This half of a bath's cabinet closes the front and left side; a second half closes the rest. Origin: centre of the base's underside, x right seen from the front, y rearward, z up, mm.
- Base: 198.2 × 389.8, fixing points (−90, 0), (−90, ±130), (±45, −184.5); feet 20 across and 12 high at (±82, ±176).
- Uprights: outer faces x = ±102.1.
- Deck: underside z = 404.5, skirt inside x = ±103.5, y = ±198.5, down to z = 386. Its M4 side screws, y = ±121, z = 394.5, are only loosened when this half comes off.
- Other half: rear sheet's inner face y = 196.3.
- Front: foam filter 129.6 × 188 centred at z = 109, pulled out forward; grille screws M4 at x = ±78; handle screws M5 at x = ±62.5, z = 339, lifting with 150 N; a steel plate, 170 × 40 × 3, backs the sheet there.

The side passes 53 m³/h from the compressor, centred at y = 55, but no 12 mm finger. Yearly: 1,500.

The half has to come off while the deck stays up, yet lift its end of the bath by its handle. I fold it as an L from 1.2 mm DC01, punched and powder-coated, with no press tools.

Lips 18 mm wide turn in under the base. The handle's 150 N therefore pushes the base up directly and does not hang on the screws. The lips are mitred at the corner and cut away round the feet.

The top edge stands at z = 403.7, behind the deck's skirt. Two notches, 8 mm wide and 14 mm deep, let the sheet slide down past the loosened M4 screws. It must drop 17.7 mm to clear the skirt, but the feet leave only 10.8 mm under the lips, so the emptied bath first goes on 100 mm blocks, set under the base inside the lips; a stubby screwdriver then also reaches the lips' five screws. At the rear a 14 mm flange tucks behind the other half and closes that corner without screws.

The side has 42 slots of 64 × 4 mm, or 106 cm². Air leaves at 53 / 3,600 / 0.0106 = 1.4 m/s, and 4 mm stops a finger. The front opening, 134 × 188 mm, leaves the filter 2.2 mm at each side and nothing above or below, where the foam gives.

The model, in CadQuery:

```python
"""Front wrapper."""

import cadquery as cq

FEET = [(x, y) for x in (-82, 82) for y in (-176, 176)]
CASE_X, CASE_Y, CASE_H, CASE_T = 103.3, 197.5, 403.7, 1.2  # half width, half depth, height, sheet
LIP, TUCK, TUCK_FROM = 18, 14, 22  # lip under the base, flange behind the other half
LIP_SCREWS = [(-90, y) for y in (-130, 0, 130)] + [(x, -184.5) for x in (-45, 45)]  # of one half
SLOT_L, SLOT_W, SLOT_PITCH, SLOT_GROUPS, SLOT_COLUMNS = 64, 4, 8, 27, 76.5
VENT_Z, SIDE_VENT_Y = 128, -45
HANDLE_L = 136
HANDLE_LEG = 11
HANDLE_Z = 339
HANDLE_SPAN = HANDLE_L - HANDLE_LEG
INTAKE_W, INTAKE_H, INTAKE_Z, GRILLE_SPAN = 134, 188, 109, 156
GRILLE_SCREWS = [(x, INTAKE_Z) for x in (-GRILLE_SPAN / 2, GRILLE_SPAN / 2)]
CLINCH_M4 = 5.4
CLEAR_M5 = 5.5
LOOSE_M4 = 5
DECK_SCREW_Y = 121
NOTCH_W, NOTCH_H = 8, 14  # the wrappers slide up round the deck's screws
SIDES = (-1, 1)


def folded(plane, t, start, corner, end):
    """Section of sheet bent square, whose outside runs anticlockwise through these points; the inner radius is t."""
    start, corner, end = cq.Vector(start), cq.Vector(corner), cq.Vector(end)
    back, on = start - corner, end - corner

    def at(along_back, along_on):
        p = corner + back.normalized() * along_back + on.normalized() * along_on
        return p.x, p.y

    return (
        cq.Workplane(plane)
        .moveTo(*at(back.Length, 0))
        .lineTo(*at(2 * t, 0))
        .tangentArcPoint(at(0, 2 * t), relative=False)
        .lineTo(*at(0, on.Length))
        .lineTo(*at(t, on.Length))
        .lineTo(*at(t, 2 * t))
        .tangentArcPoint(at(2 * t, t), relative=False)
        .lineTo(*at(back.Length, t))
        .close()
    )


def holes(plane, spots, d, depth):
    """Cutter for holes from the plane inward."""
    return cq.Workplane(plane).pushPoints(spots).circle(d / 2).extrude(-depth)


def mitred(plane, run, t):
    """A lip with mitred ends, its long edge on the plane's x axis."""
    long, short = run - t, run - t - LIP
    return (
        cq.Workplane(plane)
        .polyline([(-long, 0), (long, 0), (short, LIP), (-short, LIP)])
        .close()
        .extrude(-t)
    )


def wrapper(vent_y):
    """One side and one end."""
    # two halves, as the brake can't close so deep a U
    t = CASE_T
    side = cq.Plane((-CASE_X, 0, 0), (0, -1, 0), (-1, 0, 0))
    half = folded(
        cq.Plane.named("XY", (0, 0, t)),
        t, (-CASE_X, CASE_Y - 3 * t), (-CASE_X, -CASE_Y), (CASE_X, -CASE_Y),
    ).extrude(CASE_H - t)
    half = half.union(
        folded(
            cq.Plane.named("XY", (0, 0, TUCK_FROM)),
            t, (TUCK - CASE_X, CASE_Y - t), (-CASE_X, CASE_Y - t), (-CASE_X, 0),
        ).extrude(CASE_H - TUCK_FROM)
    )
    for plane, reach, run in (("XZ", CASE_X, CASE_Y), ("YZ", CASE_Y, CASE_X)):
        lip = folded(plane, t, (-reach, LIP), (-reach, -t), (LIP - reach, -t))
        half = half.union(lip.extrude(run - 5 * t, both=True))

    # the lips are mitred, and notched for the feet
    trim = (
        cq.Workplane("XY")
        .rect(2 * CASE_X, 2 * CASE_Y)
        .extrude(-t)
        .cut(mitred(cq.Plane((0, -CASE_Y, 0), (1, 0, 0), (0, 0, 1)), CASE_X, t))
        .cut(mitred(cq.Plane((-CASE_X, 0, 0), (0, -1, 0), (0, 0, 1)), CASE_Y, t))
        .union(cq.Workplane("XY").pushPoints(FEET).rect(23, 23).extrude(-t))
    )
    vents = [
        (-vent_y + column * SLOT_COLUMNS / 2, VENT_Z + group * SLOT_GROUPS + slot * SLOT_PITCH)
        for column in SIDES
        for group in range(-3, 4)
        for slot in (-1, 0, 1)
    ]
    notches = [(s * DECK_SCREW_Y, CASE_H) for s in SIDES]
    return (
        half.cut(trim)
        .cut(cq.Workplane(side).pushPoints(vents).slot2D(SLOT_L, SLOT_W).extrude(-t))
        .cut(cq.Workplane(side).pushPoints(notches).rect(NOTCH_W, 2 * NOTCH_H).extrude(-t))
        .cut(holes("XY", LIP_SCREWS, LOOSE_M4, t))
        .cut(holes(end, [(s * HANDLE_SPAN / 2, HANDLE_Z) for s in SIDES], CLEAR_M5, t))
    )


end = cq.Plane.named("XZ", (0, -CASE_Y, 0))
front = (
    wrapper(-SIDE_VENT_Y)
    .cut(cq.Workplane(end).center(0, INTAKE_Z).rect(INTAKE_W, INTAKE_H).extrude(-CASE_T))
    .cut(holes(end, GRILLE_SCREWS, CLINCH_M4, CASE_T))
)

result = front
```
